We need the end stop for a robot's elbow joint, 3,000 a year. It stands out of an aluminium casing, parallel to the joint's axis and 194 mm from it. The casing offers a 60 mm H7 bore, 100 mm deep to a shoulder; behind that it is closed but for a 9 mm air hole.

Measured from the casing's face, a rubber sleeve of 34 mm bore, 52 mm outside and 36 mm length sits on the stop from 44 to 80 mm. The other arm strikes only this sleeve. The drive can push with 12,250 N m, which is 63 kN here, and the stop must hold that. If control is lost at full speed it must absorb about 1.6 kJ and give way at around 120 kN, before the casing does. A fitter must then be able to change it from the front.

The pin has to be the fuse: stronger than the drive, weaker than the casing. It also has to bend and not snap, so I take 42CrMo4, quenched and tempered to a yield strength of about 900 MPa. That is above the standard's minimum for this thickness, so it must be agreed with the supplier.

The sleeve's bore fixes the free part at 34 mm, and I keep that diameter over all 80 mm. Its full plastic moment is 34³/6 x 900 = 5.9 kN m. From the end of the root radius to the middle of the sleeve is 56 mm, so it starts to fold at about 105 kN and hardens toward 120 as it bends, which a test must confirm. At the drive's 63 kN the outer fibre only just reaches yield. A 6 mm radius at the root keeps a crack from starting there.

The shank is ground to 60.06 mm, a press fit over the full 100 mm, which spreads the load in the soft aluminium. The casing is closed behind, so the tip has an M16 thread, 20 mm deep, for pulling a bent pin. The pin is turned from bar, since every surface is round.

The part in CadQuery (millimetres):

```python
"""Stop pin."""

import cadquery as cq

PITCH = 2
TAP_DRILL = 14
STOP_SHANK = 60
STOP_SEAT = 100
STOP_FIT = 0.06
STOP_SLEEVE = (34, 52, 36)
STOP_PIN = (STOP_SLEEVE[0], 6, 80)
STOP_PULLER = (16, 20)

root, radius, length = STOP_PIN
shank = STOP_SHANK + STOP_FIT

pin = (
    cq.Workplane("XZ")
    .moveTo(0, -STOP_SEAT)
    .lineTo(shank / 2 - 1, -STOP_SEAT)
    .lineTo(shank / 2, -STOP_SEAT + 1)
    .lineTo(shank / 2, -0.5)
    .lineTo(shank / 2 - 0.5, 0)
    .lineTo(root / 2 + radius, 0)
    .tangentArcPoint((root / 2, radius), relative=False)
    .lineTo(root / 2, length - 2)
    .lineTo(root / 2 - 2, length)
    .lineTo(0, length)
    .close()
    .revolve(360, (0, 0, 0), (0, 1, 0))
)

# Blind threads are drilled three pitches deeper
d, depth = STOP_PULLER
drill = depth + 3 * PITCH
tapped = (
    cq.Workplane("XZ", origin=(0, 0, length))
    .polyline([
        (0, 0),
        (d / 2, 0),
        (d / 2, -depth),
        (TAP_DRILL / 2, -depth),
        (TAP_DRILL / 2, -drill),
        (0, -drill - 0.3 * TAP_DRILL),
    ])
    .close()
    .revolve(360, (0, 0, 0), (0, 1, 0))
)

result = pin.cut(tapped)
```
